Design the upper flange of a UAV's centre spar. When the wing lifts, this flange is squeezed: at 3 g the beam carries 450 N m in the middle, and a like flange below takes the pull.

The beam's axis is the datum. The skin leaves room up to 28.8 mm above it. Plywood webs stand 16 mm ahead of the axis and 16 mm behind it, and are glued to the flange's sides. End ribs close the beam 521 mm to each side of the aircraft's centre. From each end, a metal sleeve 32 mm in diameter and 300 mm long lies on the axis, and has to be bedded in glue along its length.

One is needed for each aircraft, 100 a year. It stays dry inside the wing.

A wing flange wants stiff, straight fibres far from the axis, so I use spruce with its grain along the span: 32 mm wide to fill the space between the webs, 15 mm thick and 1,042 mm long.

Its underside is 13.8 mm above the axis, but the sleeve reaches 16 mm. A groove of 16.05 mm radius, about 2 mm deep, makes room and gives the sleeve a glued bed. It leaves 455 mm² of wood. The two flanges' centres are 43 mm apart, so the force is 450 / 0.043 = 10.5 kN and the mean stress 23 MPa, with 31 MPa at the top. Dry spruce crushes near 35 MPa: it holds, with little to spare, so only clear, straight-grained wood will do.

The groove runs the whole length, though the sleeves don't. That way the flange is simply sawn from a grooved moulding.

The part in CadQuery (millimetres):

```python
"""Centre upper cap."""

import cadquery as cq

GLUE = 0.1  # bond line
PLY = 3
JOINT_Y = 524
CENTRE_CAP = (32, 15)  # width, thickness
SLEEVE = (32, 1, 300)

CENTRE_SPAR_Y = JOINT_Y - PLY

width, thick = CENTRE_CAP
high = 28.828  # top of the cap above the joiner's axis

sleeve = cq.Workplane("XZ").circle((SLEEVE[0] + GLUE) / 2).extrude(CENTRE_SPAR_Y + 1, both=True)

result = (
    cq.Workplane("XZ")
    .center(0, high - thick / 2)
    .rect(width, thick)
    .extrude(CENTRE_SPAR_Y, both=True)
    .cut(sleeve)
)
```
